We need the piece that turns a mallet blow into valve travel on a pneumatic nailer. Heights are from the flange face of the valve tube below it.

The tube has three M4 threads on a 17 mm radius, and a spigot 22.9 mm in diameter and 3.2 mm high. A gasket, 1.2 mm thick when squeezed, lies between. The part slides 7 mm in a 54 mm bore and seals there with a 48 x 3.5 O-ring; a cover closes the bore at 13 mm. Inside, a 19.4 mm piston rises to 4.5 mm when the valve is open, and its head, 17.3 mm across the corners, to 10.5 mm; spent air comes up its centre. That air must get out between 18.5 and 25.5 mm.

A rubber cap with a 23.2 mm socket goes on top. Its socket ends at 52.2 mm, and its bead, 22.4 mm inside, lies between 43.7 and 49.7 mm. The cover's hole is 25 mm. Blows reach 2 kN at up to 6.3 bar. Quantity: 4,000 a year.

A disc that seals and a post that is struck make one turned piece. It is 7075-T6 bar, hard anodised for sliding. Aluminium keeps the moving valve light; the stress alone would allow a softer grade.

The disc is 53.8 mm across and 10 mm thick. Its groove, 48.1 mm at the root, squeezes the ring by 16%. Three M4 heads lie flush in 8 mm counterbores, so nothing stands up toward the cover, 1.8 mm above.

Underneath, a 23 mm recess centres the part on the spigot. The hollow goes on to 10 mm deep and clears the piston's head by 0.7 mm with the valve open. From there an 8 mm bore meets a 5 mm cross hole, which lets the spent air out just under the cap.

The post is 24 mm in diameter, with a 22.4 mm neck for the cap's bead. Its weakest section is at its root, where the hollow leaves a ring of 18 to 24 mm, about 200 mm²: 2 kN gives 10 MPa.

The model, in CadQuery:

```python
"""Actuator. z = 0 is the disc's underside, 1.2 mm (the squeezed gasket) above the tube's flange face."""

from math import cos, radians, sin
import cadquery as cq

VALVE_BORE = 54
PISTON_PLAY = 0.2
SPIGOT_D = 23
SPIGOT_H = 2
DISC_T, POST_D, POST_H, NECK_D, NECK, VENT_Z, VENT_D, HOLLOW_D, HOLLOW_H = 10, 24, 51, 22.4, (42.5, 48.5), 20.5, 5, 20, 10
VALVE_SCREWS = [(17 * cos(radians(a)), 17 * sin(radians(a))) for a in (0, 120, 240)]
VALVE_SCREW_SEAT = 6
ACTUATOR_SEAL = (48, 3.5, 48.1, 2.7, 4.6)


def turned(profile):
    """A profile of (diameter, z) revolved about Z."""
    points = [(d / 2, z) for d, z in profile]
    return cq.Workplane("XZ").polyline(points).close().revolve(360, (0, 0, 0), (0, 1, 0))


def recess(d, root, start, width):
    """What a grooving tool takes between the diameter d and the root."""
    return cq.Workplane("XY", origin=(0, 0, start)).circle(d / 2).circle(root / 2).extrude(width)


VENT_BORE, VENT_DEPTH, SINK_D = 8, 24, 8
DISC_D = VALVE_BORE - PISTON_PLAY
ACTUATOR_POST = [(POST_D - 2, POST_H), (POST_D, POST_H - 1), (POST_D, DISC_T), (DISC_D - 1, DISC_T), (DISC_D, DISC_T - 0.5)]
ACTUATOR_DISC = [(DISC_D - 1, 0), (DISC_D, 0.5)]
ACTUATOR_HOLLOW = [(SPIGOT_D, 0), (SPIGOT_D, SPIGOT_H), (HOLLOW_D, SPIGOT_H), (HOLLOW_D, 4), (HOLLOW_D - 2, 6), (HOLLOW_D - 2, HOLLOW_H)]

vent_bore = turned([(0, -1), (VENT_BORE, -1), (VENT_BORE, VENT_DEPTH), (0, VENT_DEPTH + 0.3 * VENT_BORE)])
cross_vent = cq.Workplane("XZ", origin=(0, 0, VENT_Z)).circle(VENT_D / 2).extrude(POST_D / 2 + 1, both=True)

actuator = (
    turned([(0, POST_H), *ACTUATOR_POST, *ACTUATOR_DISC[::-1], *ACTUATOR_HOLLOW, (0, HOLLOW_H)])
    .cut(recess(VALVE_BORE, *ACTUATOR_SEAL[2:]))
    .cut(recess(POST_D + 1, NECK_D, NECK[0], NECK[1] - NECK[0]))
    .cut(vent_bore)
    .copyWorkplane(cq.Workplane("XY", origin=(0, 0, DISC_T)))
    .pushPoints(VALVE_SCREWS)
    .cboreHole(4.5, SINK_D, DISC_T - VALVE_SCREW_SEAT)
    .cut(cross_vent)
)

result = actuator
```
